Background: a brushless motor turns a belt pulley that is made of plastic and must not be squeezed by screws. A separate part has to carry the motor's torque into it and keep it from lifting.

Requirements, with z = 0 at the top of the motor's boss:

- The boss is 24 mm across, with four M3 threads, 5.5 mm deep, on a 12 mm circle. A 4 mm shaft stands 3.4 mm proud at its centre.
- The pulley's web lies on the boss, 2.0 mm thick, with an 18.4 mm round hole. Above the web is a hexagonal pocket, 22.2 mm over flats, open at z = 8.7.
- The pulley needs a little axial play.
- Peak torque is 0.33 N m at 7,150 rpm.
- Screw heads must stay inside the pocket.
- The part goes in from above, after pulley and belt.
- Yearly need: three.

Standard hexagon bar of 22 mm already fits the pocket with 0.2 mm of play, so the part is sawn from 6061 bar, turned on one end, drilled and anodised. No flat has to be milled.

The turned foot is 18 mm across and 2.2 mm high. It passes through the web and stands on the boss, so the four screws clamp metal on metal and the 2.0 mm web keeps 0.2 mm of play. The hexagon above is 3 mm thick and overlaps the web, which holds the pulley down.

At 0.33 N m, each of the six faces pushes with about 0.33 / (6 × 0.0064) = 9 N near its corner, so 3 mm is ample. A 4 mm bore centres the driver on the shaft, and the screw holes are 3.4 mm. With 5.2 mm in all, M3 × 10 screws reach 4.8 mm into the boss, and their heads end at z = 6.9, inside the pocket.

The model, in build123d:

```python
"""Pulley driver."""

from math import cos, radians, sin
from build123d import *

def polar(radius, angle):
    return Vector(radius * cos(radians(angle)), radius * sin(radians(angle)))


UP = (Align.CENTER, Align.CENTER, Align.MIN)
CLEAR = {2: 2.2, 2.5: 2.9, 3: 3.4, 4: 4.5}  # clearance holes
LEAD_IN = 0.3
MOTOR_SHAFT = 4
BELL_SCREW_R = 6
BELL_SCREWS = 4
DRIVER_FLATS, DRIVER_T, DRIVER_FOOT_D, DRIVER_FOOT = 22, 3, 18, 2.2  # the hexagon that drives the motor's pulley, at the bottom of its recess


def bell_screws():
    return [polar(BELL_SCREW_R, k * 360 / BELL_SCREWS) for k in range(BELL_SCREWS)]


with BuildPart() as driver:
    Cylinder(DRIVER_FOOT_D / 2, DRIVER_FOOT, align=UP)
    chamfer(driver.edges().sort_by(Axis.Z)[0], LEAD_IN)
    with BuildSketch(Plane.XY.offset(DRIVER_FOOT)):
        RegularPolygon(DRIVER_FLATS / 2, 6, major_radius=False)
    extrude(amount=DRIVER_T)
    Hole(MOTOR_SHAFT / 2)
    with Locations(bell_screws()):
        Hole(CLEAR[3] / 2)

result = driver.part
```
